Please design the board that carries a line-following robot's sensors just above the floor. All places are in mm from the middle of the axle, y forward.

Nine sensors, 3.6 x 2.9 mm and 4.8 mm over their leads in y, are soldered underneath at (0, 173.5), (±5.5, 171.5), (±15, 173.2), (±24.5, 172) and (±34, 168.2). Two M3 screws at (±42.2, 164) serve as skids, with 5.5 mm nuts above and below.

The board lies on a rail board, held by M3 bolts at (±7.4, 159.2). Two rows of six 0.45 mm pins, pitch 1.27, centre on (±7, 163.6) and bring power and signals. In hard braking one skid may take the whole 0.3 N on the nose. Keep it light, since the robot has to turn quickly. 500 a year, indoors.

Weight this far from the axle slows every turn, so the outline follows the sensors closely. It is a swept wing of etched and routed FR4, 95 mm across, with arms about 9 mm deep. Two feet at the rear reach back over the rail bolts.

I choose 1.2 mm thickness. If one skid takes 0.3 N, the arm between bolt and skid bends by about 0.2 mm, which the sensors can accept.

The skid and bolt holes are 3.2 mm. The pin holes are 0.75 mm, so the 0.45 mm pins go in freely while the bolts are loose and are soldered once the boards are tight. Four wire eyes with 2.2 mm holes stand on the edges, their roots rounded to the 0.6 mm router radius.

CAD program (FreeCAD, mm):

```python
"""Sensor wing."""

import math
import FreeCAD as App
import Part
from FreeCAD import Vector

WING_T = 1.2
ROUTER_R = 0.6
PITCH, FINE_PITCH = 2.54, 1.27
M3_HOLE = 3.2
FINE_HOLE = 0.75
BOLT_X = 7.4
FRONT_BOLT_Y = 159.2
FRONT_LAP_Y = 163.6
LAP_X = 7
LAP_PINS = 6
EYE_HOLE = 2.2
WING_OUTLINE = [(0, 177.1), (2.9, 177.1), (4.2, 176), (10, 176), (19.1, 179.1), (47.4, 168.1), (47.4, 166), (45.6, 164.9), (45.9, 161.2), (44.6, 160),
                (25.8, 167.3), (19.4, 167.3), (17, 168.6), (14.4, 168.6), (12.9, 166.8), (10.8, 155.4), (3.1, 155.4), (2.1, 164.4), (0, 164.4)]
WING_EYES, EYE_D = [(37.5, 172), (45.9, 160.4)], 3.6
SKID_AT = (42.2, 164)
SIDES = (-1, 1)


def pair(x, y):
    """A place on the left and on the right."""
    return [(side * x, y) for side in SIDES]


def row(at, count, pitch=PITCH):
    """Places in a row along x, centred on a point."""
    return [(at[0] + (k - (count - 1) / 2) * pitch, at[1]) for k in range(count)]


def lap_holes(y):
    return [p for at in pair(LAP_X, y) for p in row(at, LAP_PINS, FINE_PITCH)]


def upright_edges(shape):
    return [e for e in shape.Edges if e.BoundBox.ZLength > WING_T / 2]


def routed(half):
    """A symmetric board from the right half of its outline, with the router's radius in every corner."""
    corners = half[1:-1]
    points = [Vector(-x, y, 0) for x, y in corners] + [Vector(x, y, 0) for x, y in corners[::-1]]
    plate = Part.Face(Part.makePolygon(points + points[:1])).extrude(Vector(0, 0, WING_T))
    return plate.makeFillet(ROUTER_R, upright_edges(plate))


def disc(at, diameter):
    """A cylinder through the board's thickness, its seam towards the middle of the wing."""
    centre = Vector(at[0], at[1], 0)
    cylinder = Part.makeCylinder(diameter / 2, WING_T, centre)
    if at[0] > 0:
        cylinder.rotate(centre, Vector(0, 0, 1), 180)
    return cylinder


eyes = [p for at in WING_EYES for p in pair(*at)]
board = routed(WING_OUTLINE).multiFuse([disc(eye, EYE_D) for eye in eyes]).removeSplitter()
roots = [e for e in upright_edges(board)
         if any(abs(math.dist((e.CenterOfMass.x, e.CenterOfMass.y), eye) - EYE_D / 2) < 1e-4 for eye in eyes)]
board = board.makeFillet(ROUTER_R, roots)

holes = [disc(at, M3_HOLE) for at in pair(BOLT_X, FRONT_BOLT_Y) + pair(*SKID_AT)]
holes += [disc(at, FINE_HOLE) for at in lap_holes(FRONT_LAP_Y)]
holes += [disc(at, EYE_HOLE) for at in eyes]

result = board.cut(holes)
Part.show(result)
```
